- Fits on the end of a toggle clamp's plunger and carries the pad that pushes a radiator tank sideways against its stops.
- Plunger: 12 mm diameter, M6 thread 16 mm deep in its end, axis 20 mm above a flat plate. Locked, its end is 62 mm from the tank.
- Tank: its side is flat only from 49 to 73 mm above the plate.
- Pad: 16 mm across, on an M6 x 25 spindle with a lock nut. It needs 14 mm between its carrier and the tank.
- The clamp's closed handle slopes up over the plunger and ends about level with its tip. The spindle's tail must stay clear of it.
- Force: 180 N when set properly; the clamp is rated for 1.4 kN.
- The plunger draws back 22 mm over the plate.
- Spatter; 240 a year.

The plunger pushes 20 mm above the plate, but the tank is flat only higher up. So the block is an L that lifts the push by 38 mm, to 58 mm, where the whole pad meets flat metal.

Its foot is 48 mm long, which leaves the pad its 14 mm. It also sets the upright far enough forward that the spindle's tail ends about 28 mm ahead of the closed handle.

The L is cut by laser from 25 mm C45 plate. The upright is 10 mm thick with a 6 mm root radius. At its root 180 N x 25 mm / 417 mm³ gives 11 MPa, and the clamp's full 1.4 kN gives 84 MPa.

An M6 x 25 screw sits in a deep counterbore, open toward the tank. It clamps a 14 mm web and has 11 mm in the plunger. The underside runs 5 mm above the plate.

The model, in OpenSCAD:

```openscad
// Push block. The origin is the centre of the plunger's end, 20 mm above the plate; x runs toward the tank and z up.

$fn = 96;

CLEAR = 6.6;  // M6 clearance hole, ISO 273
COUNTERBORE = 11;
BLOCK_BUMPER = 38;
PUSH_BLOCK = [[0, -15], [48, -15], [48, 47], [38, 47], [38, 13], [0, 13]];
PUSH_BLOCK_FILLET = 6;
PUSH_BLOCK_WIDTH = 25;
PUSH_BLOCK_WEB = 14;
BUMPER_HOLE = 6;
eps = 0.01;

// A hole along x, between two distances from the plunger's end.
module hole(d, x, z = 0) {
    translate([x[0], 0, z])
        rotate([0, 90, 0])
            cylinder(d = d, h = x[1] - x[0]);
}

// The side profile, with its inner corner rounded.
module profile() {
    offset(r = -PUSH_BLOCK_FILLET)
        offset(delta = PUSH_BLOCK_FILLET)
            polygon(PUSH_BLOCK);
}

difference() {
    rotate([90, 0, 0])
        linear_extrude(PUSH_BLOCK_WIDTH, center = true)
            profile();
    hole(CLEAR, [-eps, PUSH_BLOCK_WEB + eps]);
    hole(COUNTERBORE, [PUSH_BLOCK_WEB, PUSH_BLOCK[1][0] + eps]);
    hole(BUMPER_HOLE, [-eps, PUSH_BLOCK[1][0] + eps], BLOCK_BUMPER);
}
```
